Design the rotor that lifts 10 m³ of pool water an hour through a round throat of 62 mm bore, against roughly 3.5 kPa. It sits on the end of a vertical 8 mm shaft with one flat, 7 mm across, which runs 8.5 mm down from the tip; the tip has an M3 thread. The motor gives 0.12 N m at 2,800 rpm, turning clockwise seen from above, and a fixed grating begins 7.8 mm above the shaft's tip. Sand and bits of leaf come through now and then, the water is chlorinated, and 20,000 robots a year each take one.

The throat allows 60 mm across with 1 mm of gap all round. I choose a pitch of 36 mm. At 2,500 rpm the blades sweep 2,660 mm² x 1.5 m/s = 14.4 m³/h, so 10 m³/h leaves 30% for slip. That speed keeps the motor under its rated 2,800 rpm.

There are four blades, 6 mm high. Each fills about 67° seen from above, so gaps remain between them and a two-part mould opens along the shaft without slides. The blade edges are left blunt, and the parting follows them round each blade. Below the upper edge, which leans by 4°, the mould's halves shut on each other.

Glass-filled PBT is stiff, takes up little water and moulds cleanly. The bore has the shaft's flat to carry the torque. An M3 screw, sunk in the hub's top, clamps 3 mm of plastic on the shaft's tip. The hub ends 5.5 mm above the tip, clear of the grating.

CAD program (FreeCAD, mm):

```python
"""Propeller. Its z is the height over the pool's floor, with the shaft's tip at z = 202."""

import math
import FreeCAD as App
import Part
from FreeCAD import Vector

SHUT_OFF = 4  # the lean of edges along which the halves of a mould shut on each other
CLEAR = {2.9: 3.3, 3: 3.4, 3.5: 4, 4: 4.5, 4.2: 4.7}
SHAFT_D = 8
PUMP_FLAT = 7
PROP_D, PROP_Z, PROP_H, PROP_BLADES, PROP_SWEEP, BLADE_H, BLADE_ANGLE = 60, 194, 11, 4, 60, 6, 18


def slope(degrees):
    return math.tan(math.radians(degrees))


def polar(r, degrees):
    return r * math.cos(math.radians(degrees)), r * math.sin(math.radians(degrees))


def prism(points, direction):
    """A polygon extruded along a vector."""
    return Part.Face(Part.makePolygon(points + points[:1])).extrude(direction)


def turned(profile):
    """An (r, z) profile revolved about z."""
    points = [Vector(r, 0, z) for r, z in profile]
    return Part.Face(Part.makePolygon(points + points[:1])).revolve(Vector(0, 0, 0), Vector(0, 0, 1), 360)


def post(d, z0, z1, draft=0):
    """A round boss or hole, d across at z0 and narrowing toward z1 by the draft."""
    if draft:
        return Part.makeCone(d / 2, d / 2 - (z1 - z0) * slope(draft), z1 - z0, Vector(0, 0, z0))
    return Part.makeCylinder(d / 2, z1 - z0, Vector(0, 0, z0))


def ringed(solid, count):
    return [solid.rotated(Vector(0, 0, 0), Vector(0, 0, 1), 360 * k / count) for k in range(count)]


def d_shaft(d, flat, z0, z1):
    """A shaft with its flat toward -x."""
    x = d / 2 - flat
    y = math.sqrt(d * d / 4 - x * x)
    a, b = Vector(x, -y, z0), Vector(x, y, z0)
    section = Part.Wire([Part.Arc(a, Vector(d / 2, 0, z0), b).toShape(), Part.LineSegment(b, a).toShape()])
    return Part.Face(section).extrude(Vector(0, 0, z1 - z0))


def twisted_sector(r0, r1, a0, a1):
    """A sector that follows the blades' helix; its angles are those at the blades' lower edge."""
    outer = [Vector(*polar(r1, a), PROP_Z) for a in (a0, (a0 + a1) / 2, a1)]
    inner = [Vector(*polar(r0, a), PROP_Z) for a in (a1, (a0 + a1) / 2, a0)]
    section = Part.Wire([
        Part.Arc(*outer).toShape(),
        Part.LineSegment(outer[-1], inner[0]).toShape(),
        Part.Arc(*inner).toShape(),
        Part.LineSegment(inner[-1], outer[0]).toShape(),
    ])
    helix = Part.makeHelix(BLADE_H * 360 / PROP_SWEEP, BLADE_H, PROP_D / 2)
    helix.translate(Vector(0, 0, PROP_Z))
    return Part.Wire(helix.Edges).makePipeShell([section], True, True)


def blade_span():
    """The angle that a blade fills; it leaves both edges blunt."""
    low, top, end = PROP_Z - 1, PROP_Z + BLADE_H + 1, PROP_SWEEP + BLADE_ANGLE - 5.5
    behind = prism([
        Vector(0, (top - 1 - low) * slope(SHUT_OFF), low),
        Vector(0, -slope(SHUT_OFF), top),
        Vector(0, PROP_D, top),
        Vector(0, PROP_D, low),
    ], Vector(2 * PROP_D, 0, 0))  # the upper edge leans
    behind.rotate(Vector(0, 0, 0), Vector(0, 0, 1), end)
    corners = [(0, 0)] + [polar(PROP_D, a) for a in (5.5, 37, end + 15)]
    span = prism([Vector(x, y, low) for x, y in corners], Vector(0, 0, top - low))
    return span.cut(behind).Solids[0]


PUMP_SHAFT_END = PROP_Z + 8


def make_propeller():
    """Pitch 36: it turns clockwise seen from above, and moves 10 cubic metres an hour at about 2,500 rpm."""
    top, edge = PROP_Z + PROP_H, PROP_Z + BLADE_H
    hub = turned([(0, PROP_Z), (7.3, PROP_Z), (7.1, top), (6.4, top + 2.5), (0, top + 2.5)])
    span = blade_span()
    blade = twisted_sector(6.5, PROP_D / 2, 0, BLADE_ANGLE).common(span).Solids[0]
    root = twisted_sector(6, 9, BLADE_ANGLE / 2, BLADE_ANGLE / 2 + 90).common(span)
    root = root.common(post(15, PROP_Z, edge, draft=-1)).Solids[0]  # under the blade the hub's draft runs the other way
    propeller = hub.multiFuse(ringed(blade, PROP_BLADES) + ringed(root, PROP_BLADES)).removeSplitter()
    for hole in (
        d_shaft(SHAFT_D + 0.06, PUMP_FLAT + 0.06, PROP_Z - 1, PUMP_SHAFT_END),
        post(CLEAR[3], PROP_Z, top + 3),
        post(8, top, top + 3),
        post(9, PROP_Z, PROP_Z + 0.8, draft=60),
    ):
        propeller = propeller.cut(hole)
    return propeller.removeSplitter()


result = make_propeller()
Part.show(result)
```
